Design the elastic ring that catches a cylinder's piston at the outer end of its stroke: about 55 J at 250 mm/s, within 5 mm. The datum is the end of the front cap's spigot, inside a 50 mm bore. The spigot has a recess 43 mm across and 3 mm deep, widened to 44 mm over its last 1.5 mm. A bronze guide, 39 mm across, is pressed in after the ring and stands 11 mm out of the spigot. The piston has a nose 39 mm across and 8 mm long, with a flat shoulder behind it out to 48.4 mm. The shoulder must touch the ring 5 mm before the nose meets the guide. There are 360 to make each year.

Guide and nose fill the middle, so the ring can only be a thin sleeve: 39.5 mm inside and 48 mm outside. The shoulder has to touch 11 + 5 + 8 = 24 mm from the spigot, which sets the body's length. A 3 mm foot makes it 27 mm overall.

The section is 584 mm², so a stiff grade is needed. Polyurethane of 70 Shore D, with a modulus near 200 MPa, gives 200 x 584 / 24 = 4.9 kN/mm and ½ x 4.9 x 5² = 61 J. The first rings must be pressed to confirm this.

Squeezing 5 mm displaces 2,920 mm³. The 1 mm gap to the bore holds about that much, and the gaps inside add a little.

The body bears on the spigot's end. Its narrower foot has a 43.8 mm barb that snaps into the recess, and the guide then keeps it from springing back. The ring is turned from rod.

CAD program (CadQuery, mm):

```python
"""Front stop. Its foot ends at z = 0 and z points toward the piston; the spigot's end, the brief's datum, is at z = 3."""

import cadquery as cq

LEAD_IN = 0.5
SLIP = 0.06  # off the foot's diameter, so that it enters the recess
STOP_SEAT, BARB, BARB_W = 3, 0.4, 1.5  # the foot's barb snaps into the wider end of the recess
FRONT_STOP_D, FRONT_STOP_BORE, FRONT_STOP_L, FRONT_STOP_FOOT_D = 48, 39.5, 27, 43


def half_section(profile):
    """The sketch of a round piece, from its (diameter, z) corners."""
    return cq.Workplane("XZ").polyline([(d / 2, z) for d, z in profile]).close()


def stop_profile(seat, bore, length, body=None):
    """A stop ring's outside and its inside, each from the struck face down to the barb at z = 0. A body that is wider than the seat bears on the spigot's end."""
    land, barb = seat - SLIP, seat + 2 * BARB
    outside = [(body - 1, length), (body, length - LEAD_IN), (body, STOP_SEAT), (land, STOP_SEAT)] if body else [(land - 2, length), (land, length - 1)]
    return [*outside, (land, BARB_W - 0.2), (barb, BARB_W - 0.2), (barb, 1), (seat - 0.2, 0)], [(bore + 1, length), (bore, length - LEAD_IN), (bore, 0)]


FRONT_STOP_OUTSIDE, FRONT_STOP_INSIDE = stop_profile(FRONT_STOP_FOOT_D, FRONT_STOP_BORE, FRONT_STOP_L, FRONT_STOP_D)

stop = half_section(FRONT_STOP_OUTSIDE + FRONT_STOP_INSIDE[::-1]).revolve(360, (0, 0, 0), (0, 1, 0))

result = stop
```
